When the hand-drawn inner tube of a glass manipulator's boom reaches its full 900 mm, something on it must meet a fixed screw and end the travel. That is this part. It sits on top of the inner tube, over a 12 mm hole in the 8 mm wall. A damper is slid into the tube from its end, so the inside should stay smooth.

Above the tube the gap to the outer tube is 4 mm. With 608 kg on the boom the inner tube tilts on its wear pads and bows upward, each by 0.4 at the stop, and the gap closes to 3.2. Tight rolled tubes can take another 0.5. The screw that the stop meets is 20 mm across, with its tip 0.1 above the tube. The damper has already slowed the tube, and what remains is a pull of 1.2 kN with the boom steep. The stop is out of reach once the boom is together, so it must last. 150 a year.

The gap decides the height. At 3.5 mm the stop would be 0.3 too high for the loaded boom, and 0.8 with tight tubes: it would press on the outer tube in place of the pads. So the disc is 2.5 mm high. That passes even where only 2.7 is left, and still overlaps the screw's tip by 2.4.

It is a disc of 40 mm diameter, welded along its rim but not where it meets the screw. The weld must be ground flush with the disc's top, which at 2.5 mm high leaves it at least 1.4 mm through the throat. If it covers half the rim, 1,200 / (π × 20 × 1.4) gives 14 MPa, so it should outlive the boom. Being round, it can go in at any angle and meets the screw in the same way.

A spigot of 11.95 mm drops into the 12 mm hole and places the disc for welding. It is 6 long in an 8 mm wall, so the inside stays clear for the damper.

Both diameters come off the lathe in one go, from S355 bar, which welds well to the tube.

The model, in CadQuery:

```python
"""Extension stop."""

import cadquery as cq

EDGE = 1  # lead-in chamfer of turned pieces
RUN = 0.05
SPIGOT_D = 12
SPIGOT_L = 6
EXTENSION_STOP = [(SPIGOT_D - RUN, SPIGOT_L), (40, 2.5)]  # meets the top guide screw once the damper has slowed the stage; a loaded boom of tight tubes leaves it 2.7


def make_extension_stop():
    (spigot_d, spigot_l), (head_d, head_l) = EXTENSION_STOP
    spigot = cq.Workplane("XY").circle(spigot_d / 2).extrude(spigot_l).faces("<Z").edges().chamfer(EDGE / 2)
    head = (
        cq.Workplane("XY", origin=(0, 0, spigot_l))
        .circle(head_d / 2)
        .extrude(head_l)
        .edges("%CIRCLE")
        .chamfer(EDGE / 2)
    )
    return spigot.union(head)


result = make_extension_stop()
```
